- One of two long members of a service platform that travels with a gantry.
- Datum: the platform's underside. It passes 21 mm above a fixed tie, so nothing may hang lower.
- Steel end plates, 4,524 mm apart between their inner faces, close both ends but for a 13.5 mm vent hole in each, at the middle of the joist's section.
- Seven cross members, 76 mm wide and 44 mm high, meet one side at 735 mm pitch. The deck's top is at 49.2 mm.
- The joist's top must stand at least 100 mm above the deck as a toe board.
- Guard-rail feet, 56 mm across the joist, are welded on top and need a flat seat.
- Load: take 4.8 kN at mid-span, from equipment, deck and two people. Sag up to 12 mm is allowed.
- Quantity: 60 a year.

The toe board and the deck's height already ask for 149.2 mm. An S235 tube of 76.2 × 152.4 × 4.76 mm, set on edge, gives 152.4 mm and stands 103 mm above the deck. No separate toe board is needed.

On edge, its I is about 5.9 × 10⁶ mm⁴. With free ends, 4.8 kN at mid-span gives 4,800 × 4,524 / 4 / 77,900 = 70 MPa and a sag of about 7 mm. Laid flat, the same tube would sag about 22 mm and stand only 27 mm above the deck.

The width comes from the rail feet. After the rounded corners, 57 mm of flat is left on top for their 56 mm.

The tube is sawn square to 4,524 mm and has no holes. The end plates and cross members are welded to it.

The part in build123d (millimetres):

```python
"""Joist, along x. The origin is the middle of the tube; the platform's underside is z = -76.2."""

import math
from collections import namedtuple
from build123d import *

Tube = namedtuple("Tube", "w h wall")
PITCH = {3: 0.5, 4: 0.7, 5: 0.8, 6: 1, 8: 1.25, 10: 1.5, 12: 1.75, 16: 2, 20: 2.5}
TAP_DRILL = {3: 2.5, 4: 3.3, 5: 4.2, 6: 5, 8: 6.8, 10: 8.5, 12: 10.2, 16: 14}
LEAD_IN = 0.5
BEAM_L = 4524
JOIST = Tube(76.2, 152.4, 4.76)
SIDES = {sign + axis: Vector(*(float(sign + "1") * (a == axis) for a in "XYZ")) for sign in "+-" for axis in "XYZ"}


def plane(side, level=0, point=(0, 0)):
    """The plane that looks toward side at level; point gives the other two coordinates in the order x, y, z."""
    origin = list(point)
    origin.insert("XYZ".index(side[1]), level)
    return Plane(tuple(origin), x_dir=(0, 1, 0) if side[1] == "X" else (1, 0, 0), z_dir=SIDES[side])


def outline(points, d):
    """The taut outline round circles of diameter d at points."""
    middle = [sum(c) / len(points) for c in zip(*points)]
    with BuildSketch() as sketch:
        if len(points) == 1:
            with Locations(*points):
                Circle(d / 2)
        elif len(points) == 2:
            SlotCenterPoint(tuple(middle), points[0], d)
        else:
            Polygon(*sorted(points, key=lambda p: math.atan2(p[1] - middle[1], p[0] - middle[0])), align=None)
            offset(amount=d / 2)
    return sketch.sketch


def machine(cuts):
    """Takes machined features from the part being built. A face or pocket is the outline round its points; a bore, seat (a fitting
    bore with a lead-in), hole, sink (counterbore), ream or tap, the last two also blind, stands at each point. Each but a seat clears `above` over its level too."""
    for cut in cuts:
        on = plane(cut.side, cut.level)
        points = [tuple(on.to_local_coords(plane(cut.side, cut.level, p).origin))[:2] for p in cut.points]
        if cut.kind in ("face", "pocket"):
            extrude(on.offset(-cut.depth) * outline(points, cut.d), cut.depth + cut.above, dir=on.z_dir, mode=Mode.SUBTRACT)
            continue
        r = cut.d / 2
        profile = [(r, cut.above), (r, -cut.depth)]
        if cut.kind == "seat":
            profile = [(r + LEAD_IN, 0), (r, -LEAD_IN), (r, -cut.depth)]
        elif cut.kind == "blind tap":
            profile += [(TAP_DRILL[cut.d] / 2, -cut.depth), (TAP_DRILL[cut.d] / 2, -cut.depth - 2 * PITCH[cut.d])]
        drill_point = 0.3 * cut.d if cut.kind == "blind ream" else 0
        tool = turned([(0, profile[0][1]), *profile, (0, profile[-1][1] - drill_point)])
        add([on * Pos(*p) * tool for p in points], mode=Mode.SUBTRACT)


def turned(profile, cuts=()):
    """A profile (r, z) revolved about z."""
    with BuildPart() as part:
        with BuildSketch(Plane.XZ):
            Polygon(*profile, align=None)
        revolve(axis=Axis.Z)
        machine(cuts)
    return part.part


tube = JOIST
length = BEAM_L
cuts = ()

with BuildPart() as part:
    with BuildSketch(Plane.YZ):
        RectangleRounded(tube.w, tube.h, 2 * tube.wall)
        RectangleRounded(tube.w - 2 * tube.wall, tube.h - 2 * tube.wall, tube.wall, mode=Mode.SUBTRACT)
    extrude(amount=length / 2, both=True)
    machine(cuts)

result = part.part
```
